At the root of each digit of a robot hand sits a steel hub, 10 mm across and 6 mm wide, which a 2.0 mm saw slit divides into two cheeks. During assembly a 3 mm shaft is pressed through both cheeks, and they must not be squeezed together. Please design what goes into the slit.

Take the shaft as centre. Two 1.5 mm spring pins, on a 3 mm radius at +36° and -36°, tie a gear to both cheeks and pass through the slit. They carry up to 1.2 N m together. Stay inside the hub's outline. Beyond 85° to either side the slit belongs to a moving link and a sensor lead. The part goes in from the 0° side, before pins and shaft.

Five per hand, 1,000 a year. The joint is greased and runs indoors.

The slit needs a solid filler as thick as itself but for a sliding fit, so I cut this from 2 mm brass sheet by laser. Thickness then comes from the sheet, and no face needs machining. But stock sheet varies by some 0.05 mm either way, and the 2.00 mm drawn leaves no play: a thicker piece won't go in, and a thinner one lets the cheeks close. So the sheet must be picked with a micrometer, at 1.96 to 1.99 mm, and each piece deburred. In a 2.00 mm slit the cheeks can then close by 0.04 mm at most.

The outline is a sector of a ring, 66° to each side, which leaves 19° to the link's region. Its outer radius is 4.7 mm, 0.3 inside the hub. The inner edge, at 1.55 mm, clears the shaft by 0.05, so the press fit stays in the steel cheeks.

The two pins also hold the spacer, so it needs no fastening of its own. At 1.2 N m each pin carries 1.2 / (2 x 0.003) = 200 N, and the spacer supports it where it would otherwise cross an open gap. The 1.5 mm holes are drilled in a jig after cutting, as they must line up with both cheeks. At least 0.7 mm of brass is left round each.

CAD program (build123d, mm):

```python
"""Knuckle spacer."""

import math
from functools import cache
from build123d import *

SLOT_W = 2
SHAFT_D = 3
SPACER_R, SPACER_T, SPACER_HALF = 4.7, SLOT_W, 66  # fills the hub's slit while the shaft is pressed through
STUD_D = 1.5
STUD_R = 3
STUD_HALF = 36
LOW = (Align.CENTER, Align.CENTER, Align.MIN)


def polar(radius, angle):
    return radius * math.cos(math.radians(angle)), radius * math.sin(math.radians(angle))


def spacer_outline():
    with BuildSketch() as outline:
        Circle(SPACER_R)
        Polygon((0, 0), polar(4 * SPACER_R, -SPACER_HALF), polar(4 * SPACER_R, SPACER_HALF), align=None, mode=Mode.INTERSECT)
        Circle(SHAFT_D / 2 + 0.05, mode=Mode.SUBTRACT)
    return outline.sketch


@cache
def make_knuckle_spacer():
    with BuildPart() as spacer:
        extrude(spacer_outline(), SPACER_T)
        with PolarLocations(STUD_R, 2, -STUD_HALF, 4 * STUD_HALF):
            Cylinder(STUD_D / 2, SPACER_T, align=LOW, mode=Mode.SUBTRACT)
    return spacer.part


result = make_knuckle_spacer()
```
